An HSK-A63 tapping chuck gets its coolant, up to 80 bar, through a tube to DIN 69895 that plugs into the spindle's seal: 12 mm across, with its end 36 mm behind the floor of the chuck's port. It must be able to tilt by a degree to find the spindle's centre. A threaded ring with a 12.3 mm bore holds it; from the floor to 3.4 mm behind it the ring opens to 14.6 mm, and next to that it has a groove for a 1 mm O-ring round the tube. A 10.5 x 1.5 mm O-ring seals on the port floor. Yearly quantity: 1,500.

The spindle's seal slides on the outside at every tool change, so the tube is turned from 303 stainless and polished to 11.97 mm. Its rear end tapers by 0.4 mm a side over 1.1 mm, which opens the seal without cutting it. The bore is 8 mm.

A collar of 14.4 mm, 2.2 mm thick, bears on the step in the ring and leaves 1.2 mm to the port floor. The 1.5 mm O-ring there is squeezed by 20%.

A short stub of 10.5 mm passes through that O-ring and keeps it centred. It ends 0.3 mm before the floor. When the tube tilts, the collar pivots on its rim, 12.45 mm across from the stub's far edge, so the stub touches the floor at about 1.4 degrees, beyond the degree asked for. With a gap of 0.2 mm it would touch at about 0.9 degrees, just short. At 0.3 mm the stub still reaches past the middle of the O-ring.

The model, in FreeCAD:

```python
"""Coolant tube."""

import FreeCAD as App
import Part
from FreeCAD import Vector

LEAD, LEAD_L = 0.4, 1.1  # 20 degree lead-in for O-rings
BIG_GLAND = 1.2
TUBE_D, TUBE_L, TUBE_BORE, TUBE_GAP, TUBE_PLAY = 12, 36, 8, 0.3, 0.03  # the gap lets the tube tilt by a degree
TUBE_COLLAR_D, TUBE_COLLAR_L, TUBE_STUB_D = 14.4, 2.2, 10.5


def turn(*corners):
    """Revolves a section given as (diameter, z) corners."""
    points = [Vector(d / 2, 0, z) for d, z in corners]
    section = Part.Face(Part.makePolygon(points + points[:1]))
    return section.revolve(Vector(0, 0, 0), Vector(0, 0, 1), 360)


d, collar_at = TUBE_D - TUBE_PLAY, -BIG_GLAND - TUBE_COLLAR_L
tube = turn((TUBE_BORE, -TUBE_L), (d - 2 * LEAD, -TUBE_L), (d, LEAD_L - TUBE_L), (d, collar_at),
            (TUBE_COLLAR_D, collar_at), (TUBE_COLLAR_D, -BIG_GLAND), (TUBE_STUB_D, -BIG_GLAND),
            (TUBE_STUB_D, -TUBE_GAP), (TUBE_BORE, -TUBE_GAP))

result = tube
Part.show(result)
```
